Needed: the piston of a double-acting gripper cylinder, bore 16 mm, up to 0.7 MPa either way, 20,000 a year. The datum is its rear face.

- It moves 4.5 mm between two soft stops whose faces are 16 mm apart. Spigots stand 0.5 mm behind those faces and must not be hit.
- Front: a 6 mm rod, ground to 5.96 mm, with an M3 thread in its end, joined by an M3 × 10 socket screw (head 5.5 × 3 mm) from the rear and sealed by an O-ring 5.5 × 1 mm.
- Round it: a double-acting seal 16 × 12 × 1.8 mm; a split guide ring, bore 14 mm, outside 15.86 mm, width 2.8 mm; a slit rubber magnet 15 × 10 × 2 mm, its middle 5 to 6 mm from the datum.
- The guide ring carries any side load that reaches the piston.
- Greased, oil-free air.

The stops fix the length: 16 less 4.5 is 11.5 mm. A two-part piston could clamp a closed magnet, but this magnet is slit and springs into a groove, so one piece of turned and anodised 6061 does it.

The outside is 15.6 mm, 0.2 mm clear of the bore all round, so the metal never runs on it. From the rear come the seal groove, the magnet groove with its middle at 5.45 mm, and the guide groove, which lies nearest the rod.

The rod sits in a socket 5 mm deep that keeps it in line. Grooves and socket are cut in one chucking. The socket has a closed groove of 7.5 mm, which squeezes the 1 mm O-ring to about 0.77 mm.

The screw's head lies in a pocket 3.5 mm deep, half a millimetre below the face, and clamps on a 3 mm floor.

The model, in CadQuery:

```python
"""Piston. One piece: seal, magnet, wear ring and the rod's O-ring each sit in a groove of their own."""

import cadquery as cq

MOUTH = 0.3  # chamfer at the mouth of a hole
BORE = 16
PISTON_D, PISTON_L = 15.6, 11.5
SEAL_GROOVE_AT = 1
SEAL_GROOVE_W = 2.4
SEAL_GROOVE_D = 12
MAGNET_GROOVE_AT, MAGNET_GROOVE_W = 4.4, 2.1
MAGNET_BORE = 10
WEAR_GROOVE_AT, WEAR_GROOVE_W, WEAR_GROOVE_D = 7.5, 3, 14
PISTON_GROOVES = [(WEAR_GROOVE_D, WEAR_GROOVE_AT, WEAR_GROOVE_W), (MAGNET_BORE, MAGNET_GROOVE_AT, MAGNET_GROOVE_W), (SEAL_GROOVE_D, SEAL_GROOVE_AT, SEAL_GROOVE_W)]
BOLT_HOLE_D = 3.4
BOLT_POCKET_D = 6.5
BOLT_POCKET_DEEP = 3.5
SOCKET_DEEP, ROD_RING_AT, ROD_RING_W, ROD_RING_D = 5, 8.8, 1.4, 7.5  # the rod's end sits in a socket, its O-ring in a closed groove
ROD_D = 6


def groove(root, at, width):
    """The room of a square groove round the piston."""
    return cq.Workplane("XY", origin=(0, 0, at)).circle(BORE).circle(root / 2).extrude(width)


piston = cq.Workplane("XY").circle(PISTON_D / 2).extrude(PISTON_L).edges("%CIRCLE").chamfer(MOUTH)
for sizes in PISTON_GROOVES:
    piston = piston.cut(groove(*sizes))

piston = (
    piston
    .faces(">Z").workplane(origin=(0, 0, PISTON_L)).hole(BOLT_HOLE_D)
    .faces("<Z").workplane(origin=(0, 0, 0)).hole(BOLT_POCKET_D, BOLT_POCKET_DEEP)
    .faces(">Z").workplane(origin=(0, 0, PISTON_L)).cskHole(ROD_D, ROD_D + 2 * MOUTH, 90, SOCKET_DEEP)
    .cut(cq.Workplane("XY", origin=(0, 0, ROD_RING_AT)).circle(ROD_RING_D / 2).extrude(ROD_RING_W))
)

result = piston
```
